One side of a six-sided electrical cabinet has to let a fan blow warm air out. Measure from the middle of the wall's lower outside edge, in mm.

- The foot is welded to a flat floor. The wall is 500 wide there, corner to corner.
- The neighbouring walls meet it at 120° corners and are welded to it. They rise upright to 191, then lean inward at 42° up to 289.
- A flat lid lies on top at 289. Its M4 screws come from above at x ±110, 109 inward, with no access from below.
- The fan sits inside: 120 square, 25 deep, centred 105 up, with M4 screws on a 105 square.
- A 12 mm test finger must not get through to the blades.
- Dry indoor air, light knocks from shoes.
- Needed: 120 a year.

This is a folded sheet part: 2 mm DC01, laser-cut flat and bent twice, by 42° and then 48°. That gives the upright wall, the leaning facet and a level flange 32 mm deep for the lid. The side edges taper with the hexagon, so neighbouring walls meet at the corners ready for welding.

The flange has two 5.4 mm holes for pressed-in M4 nuts, because nobody can hold a nut there.

The air outlet is cut straight into the wall, which saves a separate guard. Eleven slots, 5 mm wide and 10 mm apart, fill a 114 mm circle. They leave about 5,000 mm² open, half of the circle, and stop a 12 mm finger. Four 4.5 mm holes around them take the fan's screws.

The model, in FreeCAD:

```python
"""Fan wall."""

import math

import FreeCAD as App
import Part
from FreeCAD import Vector


def cos(angle):
    return math.cos(math.radians(angle))


def tan(angle):
    return math.tan(math.radians(angle))


def grid(x, y, x0=0, y0=0):
    """Four places at plus and minus x and y about (x0, y0)."""
    return [(x0 + x, y0 + y), (x0 - x, y0 + y), (x0 - x, y0 - y), (x0 + x, y0 - y)]


CLEAR = {3: 3.4, 4: 4.5, 5: 5.5, 6: 6.6, 8: 9}
CLINCH_HOLE = 5.4  # self-clinching nut M4
CABINET_R, WALL_T, WALL_BEND, WALL_H, FACET_RISE, FACET_LEAN, TOP_FLANGE = 433, 2, 2, 191, 98, 42, 32
LID_R = CABINET_R - FACET_RISE * tan(FACET_LEAN)
LID_SCREW_X, LID_SCREW_R = 110, 324
AIR_Z = 105
AIR_D = 114
FAN_HOLES = grid(52.5, 52.5, 0, AIR_Z)  # 120 mm fan
AIR_SLOT, AIR_PITCH = 5, 10


def face(points):
    return Part.Face(Part.makePolygon([*points, points[0]]))


def slot(length, width, y, thickness):
    """Slot along x, centred on (0, y), with its overall length."""
    x, r = (length - width) / 2, width / 2
    outline = Part.Wire([
        Part.LineSegment(Vector(-x, y - r, 0), Vector(x, y - r, 0)).toShape(),
        Part.Arc(Vector(x, y - r, 0), Vector(x + r, y, 0), Vector(x, y + r, 0)).toShape(),
        Part.LineSegment(Vector(x, y + r, 0), Vector(-x, y + r, 0)).toShape(),
        Part.Arc(Vector(-x, y + r, 0), Vector(-x - r, y, 0), Vector(-x, y - r, 0)).toShape(),
    ])
    return Part.Face(outline).extrude(Vector(0, 0, thickness))


def folded(strips, thickness, radius):
    """Sheet that is folded upward about lines along x. A strip: its flat length, its half widths at both ends, the bend after it."""
    parts = []
    place = App.Placement()
    for length, half, end_half, angle in strips:
        outline = face([Vector(half, 0, 0), Vector(end_half, length, 0), Vector(-end_half, length, 0), Vector(-half, 0, 0)])
        parts.append(outline.extrude(Vector(0, 0, thickness)).transformed(place.toMatrix()))
        if angle:
            edge = face([
                Vector(-end_half, length, 0),
                Vector(end_half, length, 0),
                Vector(end_half, length, thickness),
                Vector(-end_half, length, thickness),
            ])
            pivot = Vector(0, length, thickness + radius)
            bend = edge.revolve(pivot, Vector(1, 0, 0), angle)
            parts.append(bend.transformed(place.toMatrix()))
            turn = App.Placement(pivot, App.Rotation(Vector(1, 0, 0), angle))
            place = place * turn * App.Placement(Vector(0, 0, -thickness - radius), App.Rotation())
    return parts[0].multiFuse(parts[1:]).removeSplitter()


def wall_strips():
    """Upright wall, leaning facet and top flange; the edges follow the hexagon's corners, where neighbours are welded."""
    angles = (FACET_LEAN, 90 - FACET_LEAN)
    back = [(WALL_BEND + WALL_T) * tan(angle / 2) for angle in angles]
    inner = (CABINET_R - WALL_T - WALL_BEND * (1 - cos(FACET_LEAN)), LID_R - back[1], LID_R - TOP_FLANGE)
    low, high, top = (r * tan(30) - 0.05 for r in inner)
    return [(WALL_H - back[0], low, low, angles[0]), (FACET_RISE / cos(FACET_LEAN) - sum(back), low, high, angles[1]), (TOP_FLANGE - back[1], high, top, 0)]


def plain_wall():
    """x across, y up, z into the cabinet."""
    top = WALL_H + FACET_RISE
    screws = [
        Part.makeCylinder(CLINCH_HOLE / 2, WALL_T, Vector(x, top - WALL_T, CABINET_R - LID_SCREW_R), Vector(0, 1, 0))
        for x in (-LID_SCREW_X, LID_SCREW_X)
    ]
    return folded(wall_strips(), WALL_T, WALL_BEND).cut(screws)


wall = plain_wall()
openings = []
for k in range(-5, 6):
    length = 2 * math.sqrt((AIR_D / 2) ** 2 - (k * AIR_PITCH) ** 2)
    openings.append(slot(length, AIR_SLOT, AIR_Z + k * AIR_PITCH, WALL_T))
for x, y in FAN_HOLES:
    openings.append(Part.makeCylinder(CLEAR[4] / 2, WALL_T, Vector(x, y, 0)))

result = wall.cut(openings)
Part.show(result)
```
